- Spreads the load of two legs over the 1.5 mm floor of a steel cabinet, from wall to wall.
- Datum: middle of the floor's upper face; x across, y rearward.
- Walls: 527 mm apart inside; at the floor, a bend of 1.5 mm inside radius on the +x side and a square welded corner on the other.
- Each leg, at x ±142: a 104 mm cable hole, and four M8 bolts at ±60, ±60 with 15 mm washers.
- Each leg's cable plate: four upright M4 threads at ±60, ±26.
- Lock keeper: two upright tabs, 12 x 3, at x -65.5 and 13.5, y -46.
- Door stay's track: an upright sheet at y 80, x -147 to 148, lower edge 6.5 up, is welded on.
- Floor drains of 8 mm at x -245, 0 and 245, in rows at y -81, 0 and 96, must stay open.
- Load: 124 N·m from each leg, tilting it front to back; about 500 N on a bolt.
- Some rain reaches the floor.
- Yearly need: 300.

A flat strip would spread the bolts but bend with the floor, so I fold a channel. It is 3 mm S235, 160 mm wide with 18 mm sides, laser-cut and welded in. In the full section its second moment is about 8,200 mm⁴, against 360 for a flat 160 x 3 strip.

The web's flat part reaches 74 mm either side of the middle. The bolt washers end at 67.5, so they sit clear of the bends. The web stops 1.7 mm short of each wall, to clear the floor's fold on the +x side and the root of the corner weld on the other, while the sides run the full 527 mm, set the walls apart and are welded to them.

Eight 4 mm holes take self-clinching studs for the cable plates, which can then be lifted off from above. Two slots locate the keeper for welding, and the rear side carries the track. The openings over the middle row of drains are 20 mm wide, so that water finds the 8 mm holes below. The front row reaches 3 mm under the front bend, which stands at least 0.8 mm above it; the sealer along that edge must stop short of the holes.

The model, in build123d:

```python
"""Floor stiffener. Spreads the load of the legs. Its lap on the floor is closed with seam sealer before coating, round the sumps too"""

from math import radians, tan
from build123d import *

T = 1.5  # shells, doors and light brackets
T3 = 3
SEAM = 0.2
TAB_W = 12
TAB_PLAY = 0.6
CLEAR = {3: 3.4, 4: 4.5, 5: 5.5, 8: 9, 10: 12}  # clearance holes by thread
STUD_HOLE = 4  # seat of a self-clinching M4 stud
LEG_X = 142
LEG_BOLTS = [(x, y) for x in (-60, 60) for y in (-60, 60)]  # M8
LEG_BORE = 104
GLAND_STUDS = [(x, y) for x in (-60, 60) for y in (-26, 26)]  # M4
TORSO_W = 530
FLOOR_STIFFENER = (160, 18)
SUMP_D = 20
FLOOR_DRAIN_X = (-245, 0, 245)
COLUMN_X = -26  # camera, button, keypad, scanner and lock
KEEPER_W = 82
KEEPER_FOOT = (-66, -26)


def setback(t, angle):
    """How far a bend begins before its sharp corner."""
    return (2 * t if angle > 0 else t) * tan(radians(abs(angle) / 2))


def rim(corner, out, inward):
    """The plane of a sheet at a sharp corner: y runs out of the sheet, z into its thickness, x along the bend."""
    return Plane(corner, out.cross(inward), inward)


def rims(face, w, h):
    """The four rims of a w x h face, each with its length: top, bottom and the two sides."""
    ways = [(face.y_dir, h, w), (-face.y_dir, h, w), (face.x_dir, w, h), (-face.x_dir, w, h)]
    return [(rim(face.origin + out * across / 2, out, face.z_dir), along) for out, across, along in ways]


def fold(edge, t, width, *legs):
    """Edge flanges in a row, from a rim that offers that width. A leg is (angle, length, width at its root, width at its tip),
    measured to the sharp corners; a width is centred, or is (from, to). A negative angle folds outward. Gives the legs' planes.
    A mitre stops just short of a bend, so that every bend has square ends."""
    span = lambda w: w if isinstance(w, tuple) else (-w / 2, w / 2)
    common = lambda a, b: (max(a[0], b[0]), min(a[1], b[1]))
    held, planes = span(width), []
    for (angle, length, root, tip), after in zip(legs, [*(leg[0] for leg in legs[1:]), 0]):
        near, far = setback(t, angle), length - setback(t, after)
        steps = [near, near + SEAM, far - (SEAM if after else 0), far]
        widths = [[a + (b - a) * s / length for a, b in zip(span(root), span(tip))] for s in steps]
        first, last = common(*widths[:2]), common(*widths[2:])
        x0, x1 = common(held, first)
        with BuildSketch(Plane(edge.from_local_coords((0, -near, 0)), edge.x_dir, -edge.y_dir)) as section:
            Polygon((x0, 0), (x1, 0), (x1, t), (x0, t), align=None)
        centre = edge.from_local_coords((0, -near, 2 * t if angle > 0 else -t))
        revolve(section.sketch, Axis(centre, edge.x_dir if angle > 0 else -edge.x_dir), abs(angle))
        face = Plane(edge.origin, edge.x_dir, edge.z_dir.rotate(Axis((0, 0, 0), edge.x_dir), angle))
        left, right = (list(dict.fromkeys(zip((a, a, b, b), steps))) for a, b in zip(first, last))
        with BuildSketch(face) as flat:
            Polygon(*right, *reversed(left), align=None)
        extrude(flat.sketch, t)
        edge, held = Plane(face.from_local_coords((0, length, 0)), face.x_dir, face.z_dir), last
        planes.append(face)
    return planes


def plate(face, t, w, h, r=0):
    """A flat base, centred on a plane."""
    with BuildSketch(face) as outline:
        RectangleRounded(w, h, r) if r else Rectangle(w, h)
    extrude(outline.sketch, t)


def holes(face, d, places, t):
    """Round holes through a sheet that lies on either side of the plane."""
    with BuildSketch(face) as pattern:
        with Locations(*places):
            Circle(d / 2)
    extrude(pattern.sketch, t, both=True, mode=Mode.SUBTRACT)


def windows(face, w, h, places, t, r=1):
    """Rectangular openings with rounded corners."""
    with BuildSketch(face) as pattern:
        with Locations(*places):
            RectangleRounded(w, h, r)
    extrude(pattern.sketch, t, both=True, mode=Mode.SUBTRACT)


def channel(face, t, length, w, h, ears=0):
    """A U-section along the plane's x, whose sides may run on past its web."""
    plate(face, t, length, w - 4 * t)
    for edge, along in rims(face, length, w)[:2]:
        fold(edge, t, along, (90, h, along + 2 * ears, along + 2 * ears))


def stiffener_across(face, t, shell_w, section):
    """A channel from wall to wall: its web clears the shell's bends, and its sides set the walls apart and are welded to them."""
    channel(face, t, shell_w - 4 * T - 2 * SEAM, *section, T + SEAM)


LEGS = [(-LEG_X, 0), (LEG_X, 0)]
HIP_BOLTS = [(leg + x, y) for leg, _ in LEGS for x, y in LEG_BOLTS]
FLOOR_STUDS = [(leg + x, y) for leg, _ in LEGS for x, y in GLAND_STUDS]

with BuildPart() as stiffener:
    stiffener_across(Plane.XY, T3, TORSO_W, FLOOR_STIFFENER)
    holes(Plane.XY, LEG_BORE, LEGS, T3)
    holes(Plane.XY, CLEAR[8], HIP_BOLTS, T3)
    holes(Plane.XY, STUD_HOLE, FLOOR_STUDS, T3)
    holes(Plane.XY, SUMP_D, [(x, 0) for x in FLOOR_DRAIN_X], T3)
    windows(Plane((COLUMN_X, sum(KEEPER_FOOT) / 2, 0)), T3 + TAB_PLAY, TAB_W + TAB_PLAY, [(side * (KEEPER_W - T3) / 2, 0) for side in (-1, 1)], T3, SEAM)

result = stiffener.part
```
